- This piece sits on a drone's folding arm and lets a sprung stud lock the arm open.
- Datum: the arm's axis, at the stud's station, 53 mm from the fold pivot. The arm tube is 25 mm outside.
- The stud is 5.92 mm across, upright, 19.5 mm beside the axis. Its tip rests 4 mm below the axis, has a 0.6 mm bevel, and can rise 3.5 mm.
- The arm swings home sideways and must lift the stud by itself, against 3 to 6 N.
- Room: two ribs 16 mm apart along the arm, and plates 30 mm apart. Round the stud stands a post, from 15 to 24 mm beside the axis, with a window 15.5 wide and 5.5 high, centred 3 mm below the axis.
- Load at the stud: 138 N, in the direction of swing.
- 1,200 a year, for dry outdoor use.

A ring bonded on the tube, with a tab reaching into the post's window, does the job in one piece. The ring is 28 mm outside and 10 mm wide, with a 25.2 mm bore for adhesive.

The tab is 4 mm thick, from 1 to 5 mm below the axis, which leaves 0.75 mm above and below in the window. Its tip slopes down by 3.2 mm over 4.5 mm, to 0.2 mm under the resting stud, so the swing itself lifts the stud. The tip narrows from 10 to 4 mm because it enters the window on an arc; at full width its corner would strike the side.

The 6.4 mm hole lets the stud drop in freely. Beside it, two lands of 1.8 x 4 mm carry 138 N at 10 MPa. Stress doesn't choose the alloy; 7075-T6 is the harder choice for a ramp that the stud rubs. The profile is milled and bored from the side, then the hole and taper from above.

CAD program (OpenSCAD, mm):

```openscad
// Arm collar. On a tube along x. The ramp on its tab lifts the stud as the arm swings home.

$fn = 96;
eps = 0.1;

TUBE_D = 25;
GLUE_BORE = TUBE_D + 0.2;
JAW_BACK = 19.5;
COLLAR_D = 28;
COLLAR_W = 10;
TAB_TOP = -1;
TAB_T = 4;
TAB_HOLE = 6.4;
TAB_SHOULDER = 20.5;
TAB_L = 28;
TAB_TIP = 4;
TAB_RAMP = [4.5, 3.2];  // run, fall
MOUNT_R = 2.1;

low = TAB_TOP - TAB_T;

module profile() {
    difference() {
        // Fillets where the tab meets the ring
        offset(r = -MOUNT_R) offset(delta = MOUNT_R) {
            circle(d = COLLAR_D);
            polygon([
                [0, TAB_TOP],
                [TAB_RAMP[0] - TAB_L, TAB_TOP],
                [-TAB_L, TAB_TOP - TAB_RAMP[1]],
                [-TAB_L, low],
                [0, low]
            ]);
        }
        circle(d = GLUE_BORE);
    }
}

module plan() {
    polygon([
        [COLLAR_W / 2, COLLAR_D],
        [COLLAR_W / 2, -TAB_SHOULDER],
        [TAB_TIP / 2, -TAB_L],
        [-TAB_TIP / 2, -TAB_L],
        [-COLLAR_W / 2, -TAB_SHOULDER],
        [-COLLAR_W / 2, COLLAR_D]
    ]);
}

module collar() {
    difference() {
        intersection() {
            rotate([90, 0, 90])
                linear_extrude(height = 2 * COLLAR_W, center = true)
                    profile();
            linear_extrude(height = 2 * COLLAR_D, center = true)
                plan();
        }
        translate([0, -JAW_BACK, low - eps])
            cylinder(d = TAB_HOLE, h = TAB_T + 2 * eps);
    }
}

collar();
```
